Each end of a robot's two levelling rods turns on a pin fixed in a boss. Between boss and bearing something must hold the distance and pass on the pin's clamping force.

Measured from the boss's face along the pin:
- Pin 16.99 mm in diameter. The boss's hole has a chamfer out to 18 mm, and some bosses are cast aluminium.
- The rod's eye begins at 3 mm. Its inner shoulder has a 30 mm bore and ends at 9 mm, where the bearing starts.
- Only the bearing's inner ring, up to 22.8 mm in diameter, may be touched.
- Clamping force: 25 kN.
- The eye swings around the part and must stay clear.
- 1,200 a year.

The two ends want different diameters. The bearing's inner ring allows no more than 22.8 mm, but a 22 mm end on the boss would press on only about 105 mm², or 240 MPa, and sink into cast aluminium.

So the spacer has a foot. It is 28 mm across for the first 7 mm, which spreads the 25 kN over about 335 mm² at 75 MPa and still leaves 1 mm to the eye's bore. The last 2 mm narrow to 22 mm and touch only the inner ring. Total length is 9 mm.

That narrow end carries some 220 MPa, which asks for steel; C45 is enough. The shape is turned from bar in one go, with a 17.1 mm bore that slides over the pin, and is then blackened.

CAD program (CadQuery, mm):

```python
"""Rod spacer."""

import cadquery as cq

PIN_D = 17
PIN_HEAD = (22, 4)
SPACER_L = 9
SPACER_FOOT = (28, 7)

result = (
    cq.Workplane("XY")
    .circle(SPACER_FOOT[0] / 2)
    .extrude(SPACER_FOOT[1])
    .faces(">Z")
    .edges()
    .chamfer(0.3)
    .faces(">Z")
    .workplane()
    .circle(PIN_HEAD[0] / 2)
    .extrude(SPACER_L - SPACER_FOOT[1])
    .faces(">Z")
    .workplane()
    .hole(PIN_D + 0.1)
    .faces("<Z or >Z")
    .edges()
    .chamfer(0.3)
)
```
